Cover for a low indoor carrier, 300 a year. x is from mid-length, y from the centreline, z from the floor.

- Outline: 1000 x 560 over the soft bumpers, corners at (±500, ±100), (±470, ±195) and (±380, ±280), rounded to a radius of 60. The bumpers reach back to x ±286, their end blocks to ±274, top z 55, and must be free to squeeze 5.
- Fixing: four M4 in side brackets, x ±294, z 68.
- Top: a separate lid rests at z 197 on eight M4, at (±412, ±55) and (±230, ±224). Posts come up through an opening inside them.
- Scanner heads, 52 across, at (385, 178) and (−385, −178).
- Antennas, M10, at (376, −212) and (−376, 212).
- Light bars, 70 x 12, at (±304, ±249).
- Nose: controls and camera, 162 wide, up to z 135. Tail: charging block, 130 wide, up to z 102.

A 200 N push on the lid passes through to the brackets. It must come off in one piece.

One large, thin cover at 300 a year suits vacuum forming: a single tool, then a router for edge and openings. I use polycarbonate, which is tough enough for knocks, with a 3 mm wall. Forming stretches about 0.52 m² of sheet to 0.94, so it starts as a 6 mm sheet and averages 3.3; the top corners come out thinnest and are to be measured. The hollow tool shapes the outer face, the one that has to match the bumpers. Walls lean 1.5° and outer edges have a radius of 16, so it releases.

The skirt ends at z 30 along the sides and at 57 over the bumpers, 2 above them. Both ends, and the side walls from x ±280 to the corners, are set back 7.5 from the bumper faces. Without that step the sides would stand only 0.7 behind the bumpers, 4.3 short, and a leg would meet the shell before the bumper switches. A set-back of 5 would not do either. It would leave 2.8 at the corners (±380, ±280), where the bumpers turn with a radius of 60 and the shell with 16, and 3 at the heads of the bracket screws, which stand 3 out from the wall. With 7.5, both lie at least 5.4 behind. The steps lean like the walls; their upright edges are drawn sharp and get a radius of 3 in the tool.

Between the steps the drive wheels, out to y ±269, leave no room for a set-back. So whatever spans a step still meets the shell too early: after 0.7 right beside the step, and at once if it reaches past x ±272, as a wall flat along the whole side does. There the skirt runs down to z 30 and is flush with the bumper faces, at y ±280. No shape of this cover cures that; whether it will do is for the lead engineer to decide.

Two neighbours have to follow. The brackets' designer is asked to move them in by 7.5, and the light bars' designer to set the bars 5 further in, at y ±244, so that they stay on the flat of the top. The model is drawn to suit. Notches 170 wide to z 138 and 140 wide to z 106 clear nose and tail.

Scanner holes are 56, for 2 of air all round. The skirt holes are 7, for 6 mm spacer sleeves, so the plastic can grow with heat. Over the 588 between screws, 20 °C moves it about 0.4 at each end. Deflection under the 200 N push is to be tested.

The model, in CadQuery:

```python
"""Shell."""

import math
import cadquery as cq

SIDES = (-1, 1)                      # left, right
UP = cq.Vector(0, 0, 1)
LENGTH = 1000
WIDTH = 560
FACETS = [(LENGTH / 2, 100), (470, 195), (380, WIDTH / 2)]      # a quarter of the plan
BUMPER_TOP = 55
BAY_X = 274                          # the side brackets and the bumpers' end blocks begin here
RIB_X = 470
SCANNER_X = 385
SCANNER_Y = 178
SCANNER_D = 48
SKIRT_Z, SHOULDER_Z, RIM_Z, SHELL_T, SHELL_R, DRAFT = 30, 150, 197, 3, 16, 1.5
BEVELS = (55, 45, 28)                # how far the rim lies inside the end and the two facets
SET_BACK = 7.5                       # the shell stands this far behind the bumpers, for their switching travel
STEP_X = 280                         # the side walls step in here; between the steps the wheels need the full width
OPENING = [(400, 95), (300, 210)]
NOSE_NOTCH, TAIL_NOTCH = (170, 138), (140, 106)
SKIRT_SCREW_X = 294
SKIRT_SCREW_Z = 68
LID_R = 20
LID_SCREWS = [(a * x, b * y) for x, y in ((412, 55), (230, 224)) for a in SIDES for b in SIDES]
ANTENNA_X, ANTENNA_Y = 376, 212
LIGHT_X = 304
LIGHT_Y = 244                        # 5 further in than the brief has it, to stay on the flat top beside the step
LENS = (70, 12, 5)
INSERT_D, ANTENNA_HOLE, COVER_HOLE, SCANNER_HOLE, LENS_SLOT = 6, 10.2, 7, SCANNER_D + 8, (LENS[0] + 0.4, LENS[1] + 0.4, 3.7)
LEAN = math.tan(math.radians(DRAFT))


def all_round(quarter):
    half = [(x, -y) for x, y in reversed(quarter)] + quarter
    return half + [(-x, -y) for x, y in half]


def slab(x, y, z):
    """A block between the given limits."""
    return (
        cq.Workplane("XY")
        .box(abs(x[1] - x[0]), abs(y[1] - y[0]), abs(z[1] - z[0]))
        .translate((sum(x) / 2, sum(y) / 2, sum(z) / 2))
    )


def beyond(point, along, out, inset=0):
    """All that lies outside a plane, which may be moved inwards."""
    return (
        cq.Workplane(cq.Plane(point, along, out))
        .workplane(offset=-inset)
        .rect(8 * LENGTH, 8 * LENGTH)
        .extrude(4 * LENGTH)
    )


def drill(points, d):
    """Holes through the flat top."""
    return cq.Workplane("XY", origin=(0, 0, RIM_Z)).pushPoints(points).circle(d / 2).extrude(-2 * SHELL_T)


SKIRT_Y = WIDTH / 2 - SET_BACK - (SKIRT_SCREW_Z - SKIRT_Z) * LEAN - SHELL_T


def shell_body(wall=0, side_back=SET_BACK):
    """The shell's outside as a solid, or what lies a wall inside it, with its sides set back so far; it runs on below the skirt."""
    drop = 10
    corners = all_round(FACETS)
    core = slab((-LENGTH, LENGTH), (-WIDTH, WIDTH), (SKIRT_Z - drop, RIM_Z - SHELL_R))
    for a, b in zip(corners, corners[1:] + corners[:1]):
        a, b = cq.Vector(*a, SKIRT_Z), cq.Vector(*b, SKIRT_Z)
        along = b - a
        out = along.cross(UP).normalized()
        at_end = abs(out.x) > 1e-6
        back = SET_BACK if at_end else side_back
        core = core.cut(beyond(a - out * back, along, out + UP * LEAN, SHELL_R))
        if at_end:
            facet = sum(min(abs(a.x), abs(b.x)) < x for x, _ in FACETS)
            inset = back + (SHOULDER_Z - SKIRT_Z) * LEAN
            shoulder = a - out * inset + UP * (SHOULDER_Z - SKIRT_Z)
            bevel = out * (RIM_Z - SHOULDER_Z) + UP * (BEVELS[facet] - inset)
            core = core.cut(beyond(shoulder, along, bevel, SHELL_R))
    core = core.solids()
    return core.union(core.shell(SHELL_R - wall))


def stepped_body(wall=0):
    """The shell's body with its middle at full width, between steps that lean like the walls."""
    middle = shell_body(wall, 0)
    for end in SIDES:
        middle = middle.cut(
            beyond(cq.Vector(end * (STEP_X - wall), 0, SKIRT_Z), cq.Vector(0, 1, 0), cq.Vector(end, 0, LEAN))
        )
    return middle.union(shell_body(wall))


LIGHTS = [(a * LIGHT_X, b * LIGHT_Y) for a in SIDES for b in SIDES]
SCANNERS = [(end * SCANNER_X, end * SCANNER_Y) for end in SIDES]
ANTENNAS = [(end * ANTENNA_X, -end * ANTENNA_Y) for end in SIDES]
SKIRT_STEP_X, SKIRT_STEP_Z = BAY_X - 2, BUMPER_TOP + 2


def skirt_screw(end, side):
    """A screw hole in the skirt, square to the leaning wall."""
    out = cq.Vector(0, side, LEAN).normalized()
    heel = cq.Vector(end * SKIRT_SCREW_X, side * SKIRT_Y, SKIRT_SCREW_Z)
    return (
        cq.Workplane(cq.Plane(heel + out * (SHELL_T + 1), cq.Vector(1, 0, 0), out))
        .circle(COVER_HOLE / 2)
        .extrude(-2 * SHELL_T)
    )


shell = stepped_body().cut(stepped_body(SHELL_T))
shell = shell.cut(slab((-LENGTH, LENGTH), (-WIDTH, WIDTH), (-50, SKIRT_Z)))
for end, (width, top) in zip(SIDES, (NOSE_NOTCH, TAIL_NOTCH)):
    shell = shell.cut(slab((end * SKIRT_STEP_X, end * LENGTH), (-WIDTH, WIDTH), (0, SKIRT_STEP_Z)))
    shell = shell.cut(slab((end * RIB_X, end * LENGTH), (-width / 2, width / 2), (0, top)))

opening = (
    cq.Workplane("XY", origin=(0, 0, RIM_Z))
    .polyline(all_round(OPENING))
    .close()
    .extrude(-2 * SHELL_T)
    .edges("|Z")
    .fillet(LID_R)
)
lens_slots = (
    cq.Workplane("XY", origin=(0, 0, RIM_Z))
    .pushPoints(LIGHTS)
    .rect(LENS_SLOT[0], LENS_SLOT[1])
    .extrude(-2 * SHELL_T)
    .edges("|Z")
    .fillet(LENS_SLOT[2])
)
shell = (
    shell.cut(opening)
    .cut(lens_slots)
    .cut(drill(SCANNERS, SCANNER_HOLE))
    .cut(drill(ANTENNAS, ANTENNA_HOLE))
    .cut(drill(LID_SCREWS, INSERT_D))
)
for end in SIDES:
    for side in SIDES:
        shell = shell.cut(skirt_screw(end, side))

result = shell
```
